- A rail across the room side of a sliding glass tub door. People hang towels on it and pull the door by it.
- Datum: the axes of the two screws that hold its end brackets, 875 mm apart at one height.
- Brackets: 15 mm wide, centred on the screws. Each has a tongue 12 mm long that plugs into the bar's end, and is moulded to suit the bar's inside. Both brackets must be able to meet their holes in spite of cutting errors.
- The bar's back lies 30 mm off the door's frame, to leave room for fingers. Its front may stand up to 65 mm off the frame.
- Load: 100 N anywhere along it, downward or outward.
- It gets wet every day and must not hold water.
- 20,000 a year.

At mid-span, 100 N gives 100 x 875 / 4 = 21,900 N mm. A 22 x 35 mm section in 6063 aluminium with 1.5 mm walls carries that downward at about 27 MPa, far below yield. An outward pull also twists the bar, because the slot described below puts the section's shear centre about 33 mm above its middle. 100 N x 33 mm = 3,300 N mm turns mid-span by about 8 degrees between the tongues, and brings the slot's lips to about 75 MPa. That is still under half of the alloy's 170 MPa yield, but a hand will feel the bar give. The greater depth is upright, where towels load it, and 4 mm corners suit hands and cloth.

The bar is extruded, sawn and anodised. A slot 15 mm wide runs along the underside. It lets water out, and makes the profile an open one, so the die needs no separate core for a closed hollow. The ends are plain, since the brackets' tongues fill them.

Between the brackets' faces there are 875 - 15 = 860 mm. I cut the bar to 859.4 mm. A bar slightly too long would hold the brackets off their holes, while a short one only leaves a hairline gap over the tongues.

The part in FreeCAD (millimetres):

```python
"""Towel bar, along x with z up. The origin is the bar's middle, halfway between the two screws' axes and at their height."""

import FreeCAD as App
import Part
from FreeCAD import Vector

WALL, EDGE_R = 1.5, 0.4  # the bar's wall, and the rounding of the slot's edges
FRAME_W = 36
PANEL_W = 915  # width of the door panel that carries the bar
CHANNEL = 12
CHASE_W = 3
CHASE_WEB = 2.5
CHASE_V = FRAME_W - CHANNEL - CHASE_WEB - CHASE_W / 2
BAR_H = 35
BRACKET_W = 15
BAR_D = 22
BAR_R = 4
BAR_SLOT = 15
BAR_L = PANEL_W - 2 * CHASE_V - BRACKET_W - 0.6  # cut short, so that the brackets always meet their holes


def rounded_box(depth, height, radius):
    """Box of the bar's length, centred on the origin, with its long edges rounded."""
    box = Part.makeBox(BAR_L, depth, height, Vector(-BAR_L / 2, -depth / 2, -height / 2))
    return box.makeFillet(radius, [e for e in box.Edges if e.BoundBox.XLength > 1])


hollow = rounded_box(BAR_D - 2 * WALL, BAR_H - 2 * WALL, BAR_R - WALL)
slot = Part.makeBox(BAR_L, BAR_SLOT, BAR_H, Vector(-BAR_L / 2, -BAR_SLOT / 2, -BAR_H))

bar = rounded_box(BAR_D, BAR_H, BAR_R).cut(hollow).cut(slot)

# the long edges of the slot's two lips
lip_edges = []
for edge in bar.Edges:
    middle = edge.CenterOfMass
    if abs(middle.x) < 1 and abs(middle.y) < BAR_SLOT / 2 + 0.1 and middle.z < -BAR_H / 4:
        lip_edges.append(edge)
bar = bar.makeFillet(EDGE_R, lip_edges)

result = bar
Part.show(result)
```
